Design the outer length of an oil-filled solenoid's pressure tube. It must hold 210 bar and lead the coil's flux into the armature. Distances run outward from the inside edge of a non-magnetic steel ring, to which the tube is joined.

- Ring: 22 mm outside, 17 mm inside. Its end is a cone from 18 mm across at 0 to 21 mm at 2.8 mm, with a flat 0.5 mm land at each edge.
- Armature: 16.68 mm across, in a plastic foil 0.13 mm thick. It goes in from the outer end.
- Brass end piece: 17.94 mm across, from 23 to 47.7 mm, fitted last and never removed. Its O-ring lies at 24.5 to 27.2 mm and is 19 mm across before it goes in. It has a groove 16 mm across at 29 to 32.5 mm.
- Coil: slides on from outside, bore 22.2 mm, with a steel flux washer at 18.1 to 21.1 mm. Its nut has an M22 x 1.5 thread that starts at 36 mm.
- Oil at -20 to 80 °C; 60,000 tubes a year.

Flux has to cross the wall to reach the armature. A non-magnetic wall would act as a second air gap 2.5 mm wide, so the tube is mild steel, turned and threaded.

Its inner end is a cone that matches the ring's, for brazing. The joint has about 256 mm². At 210 bar it carries 227 mm² x 21 = 4.8 kN, or 19 N/mm².

At 23 mm the bore steps from 17 to 18 mm, and this shoulder sets the end piece's depth. The wall there is 2 mm and sees 1.73 x 21 x 121 / (121 - 81) = 110 N/mm². That is about half the steel's 235 N/mm² at yield, before what the brazing heat takes.

Pressure pushes the end piece out with 254 mm² x 21 = 5.3 kN. The full wall is rolled 1 mm into its groove to hold it.

The thread for the nut starts 2 mm beyond this bead, so rolling leaves it alone. It also lies outside the O-ring, so its thinner wall holds no pressure. The mouth is flared for the O-ring, which is 19 mm across when free. A flare to 18.8 mm would be 0.2 mm too small, and its rim could nick the ring on the way in. So the flare opens to 19.2 mm, over a length of 1.2 mm, which leaves a rim 0.4 mm wide.

The model, in CadQuery:

```python
"""Core tube. Its full wall is rolled into the groove of the brass end piece, which 210 bar push out with 5.3 kN."""

import cadquery as cq

SEAL_LEAD = 0.6  # the mouth's flare, on the radius: it clears the free O-ring, 19 across
STROKE, FREE_PLAY = 3, 0.2
TUBE_D, TUBE_BORE = 22, 17
POLE_FACE = 23.5
COLLAR_L = 2.8
CONE_L, CONE_LAND, RING_L = 2.8, 0.5, 10.8
RING_AT = POLE_FACE + COLLAR_L - CONE_L
TUBE_AT = RING_AT + RING_L - CONE_L
SHIM_T = 0.3
TRAVEL = STROKE + FREE_PLAY
ARMATURE_L = 26
ARMATURE_AT = POLE_FACE + SHIM_T + TRAVEL
HEAD_T = 1.5
BUSH_AT = ARMATURE_AT + ARMATURE_L + HEAD_T
BEAD_D, BEAD_FROM, BEAD_TO, BEAD_LAND = 16, 6, 9.5, 2  # from the end piece's inner face; the land parts bead and thread
TUBE_THREAD_L = 9.5
TUBE_SEAT = BUSH_AT - TUBE_AT
TUBE_L = TUBE_SEAT + BEAD_TO + BEAD_LAND + TUBE_THREAD_L
BUSH_D = 18


def revolved(*corners):
    """A section of (diameter, z) corners, revolved about the z axis."""
    return cq.Workplane("XZ").polyline([(d / 2, z) for d, z in corners]).close().revolve(360, (0, 0, 0), (0, 1, 0))


def scarf(root, tip):
    """The cone on which the ring is brazed to the tube, from outside to inside."""
    return [(TUBE_D, root), (TUBE_D - 2 * CONE_LAND, root), (TUBE_BORE + 2 * CONE_LAND, tip), (TUBE_BORE, tip)]


rolled = True

start, end, depth = TUBE_SEAT + BEAD_FROM, TUBE_SEAT + BEAD_TO, (BUSH_D - BEAD_D) / 2
tube = revolved(*scarf(CONE_L, 0), (TUBE_BORE, TUBE_SEAT), (BUSH_D, TUBE_SEAT), (BUSH_D, TUBE_L - 2 * SEAL_LEAD),
                (BUSH_D + 2 * SEAL_LEAD, TUBE_L), (TUBE_D - 2, TUBE_L), (TUBE_D, TUBE_L - 1))
if rolled:
    tube = tube.union(revolved((BUSH_D, start), (BEAD_D, start), (BEAD_D, end), (BUSH_D, end)))
    tube = tube.cut(revolved((TUBE_D, start - 0.2), (TUBE_D - 2 * depth, start + 0.8),
                             (TUBE_D - 2 * depth, end - 0.8), (TUBE_D, end)))

result = tube
```
